This cover closes the motor compartment at the front of a pallet truck, above the steel skirt. It is in plain view, and people lean on it. We need 300 a year, painted.

Datum: centreline x, floor z, and y forwards from the back edge of the truck's sides.

- Skirt below: top edge at z 331, outer faces at x ±340 and y 430, front corners cut 54 mm at 45°. Behind y 290 the sides, 6.35 mm thick, rise further, and their front edges slope back 33 mm in 419 mm of height.
- Bridge under the top: upper face at z 494.5, M4 threads at x ±135, y 346. Two more M4 threads are at x ±329, y 268, same height.
- Tiller column: 68 mm across at y 350. Its rubber boot, 92 mm across, sits on the cover.
- Hood: its foot lies on the cover from y 286 to 312, but only beyond x ±222. Between, a hatch closes the hood at y 286 to 288.

A 3 mm frame will be welded inside the walls, up to z 488. The cover must come off with the tiller in place.

A pressed lid would need tools that 300 a year do not pay for, so the cover is cut and folded from one sheet of 1.52 mm DC01. Five walls fold down from the top with a 3 mm inner radius. That leaves four open corner seams, which are filled with weld and ground before painting. The inner frame backs them up to z 488. Above it, at the bend, each seam opens to a notch almost 5 mm wide, which needs a copper bar held behind it while it is filled.

The outline follows the skirt's faces, and the walls end at z 332, 1 mm above its edge. The rear edges of the side walls slope with it. The top rests on the bridge, which takes the weight of someone leaning on it.

A slot 70 mm wide runs from the tiller column to the back edge. It clears the 68 mm column by 1 mm a side and lets the cover slide off forwards. The boot hides its round end. Between the boot and the hood's hatch, 16 to 33 mm of the slot stays in view, with the bridge right below it.

Two ears reach back under the hood to the rear threads, so those screws do not show. All four holes are 5.5 mm for M4, which allows for the scatter of welded parts.

The model, in CadQuery:

```python
"""Drive cover."""

from math import pi, tan
import cadquery as cq

T2 = 1.52
T6 = 6.35
T10 = 9.53
CLEAR = {3: 3.4, 4: 4.5, 5: 5.5, 6: 6.6, 8: 9, 10: 11, 12: 13.5}
HALF, FRONT, CORNER = 340, 430, 54
SKIRT_TOP = 331
INSIDE = HALF - T6
COVER_TOP, COVER_BACK, COVER_R = 496, 280, 3
COVER_SCREWS = [(-135, 346), (135, 346)]
COVER_EARS = [(s * (INSIDE - T10 / 2), 268) for s in (-1, 1)]  # two more screws, under the hood
TILLER_Y = 350
BRIDGE = COVER_TOP - T2
Z = cq.Vector(0, 0, 1)

bend, low = COVER_R + T2, SKIRT_TOP + 1 - COVER_TOP
mitre = (bend + 1) * tan(pi / 8)


def both(half):
    """An outline from its right half."""
    return [*half, *[(-x, y) for x, y in half[::-1]]]


def wall(p, q, first=False):
    """One side of the cover from p to q: the bend under the top and the skirt below it."""
    p, q = cq.Vector(*p, COVER_TOP), cq.Vector(*q, COVER_TOP)
    along, length = (q - p).normalized(), (q - p).Length
    a, b = 0 if first else mitre + 0.3, length - mitre - 0.3
    fold = (
        cq.Workplane(cq.Plane(p + along * a, Z.cross(along), along))
        .moveTo(bend + 1, 0)
        .lineTo(bend, 0)
        .tangentArcPoint((0, -bend), relative=False)
        .lineTo(0, -bend - 1)
        .lineTo(T2, -bend - 1)
        .lineTo(T2, -bend)
        .tangentArcPoint((bend, -T2), relative=False)
        .lineTo(bend + 1, -T2)
        .close()
        .extrude(b - a)
    )
    start = [(0, -bend - 1), (0, -30), (11, low)] if first else [(0.7, -bend - 1), (0.7, low)]
    end = [(length - 0.7, low), (length - 0.7, -bend - 1)]
    skirt = (
        cq.Workplane(cq.Plane(p, along, along.cross(Z)))
        .polyline(start + end)
        .close()
        .extrude(-T2)
    )
    if first:
        skirt = skirt.edges("|X").edges("<Z").edges("<Y").fillet(5)
    return fold.union(skirt)


def make_drive_cover():
    rim = both([(HALF, COVER_BACK), (HALF, FRONT - CORNER), (HALF - CORNER, FRONT)])
    top = cq.Workplane("XY", origin=(0, 0, BRIDGE))
    cover = (
        top.polyline(both([
            (HALF - bend - 1, COVER_BACK),
            (HALF - bend - 1, FRONT - CORNER - mitre),
            (HALF - CORNER - mitre, FRONT - bend - 1),
        ]))
        .close()
        .extrude(T2)
    )
    for side in (wall(rim[0], rim[1], first=True), wall(rim[1], rim[2])):
        cover = cover.union(side).union(side.mirror("YZ"))
    cover = cover.union(wall(rim[2], rim[3]))

    # open to the back, so that it comes off with the tiller in place
    slot_end = COVER_BACK - 10
    cover = cover.cut(
        top.center(0, (TILLER_Y + slot_end) / 2)
        .slot2D(TILLER_Y - slot_end + 70, 70, 90)
        .extrude(T2)
    )

    x, y = COVER_EARS[1]
    ear = (
        top.polyline([(x + 4.3, COVER_BACK), (x + 4.3, y - 8), (x - 13, y - 8), (x - 13, COVER_BACK)])
        .close()
        .extrude(T2)
        .edges("|Z")
        .edges("<Y")
        .fillet(4)
    )
    cover = cover.union(ear).union(ear.mirror("YZ"))

    return cover.cut(top.pushPoints(COVER_SCREWS + COVER_EARS).circle(CLEAR[5] / 2).extrude(T2))


result = make_drive_cover()
```
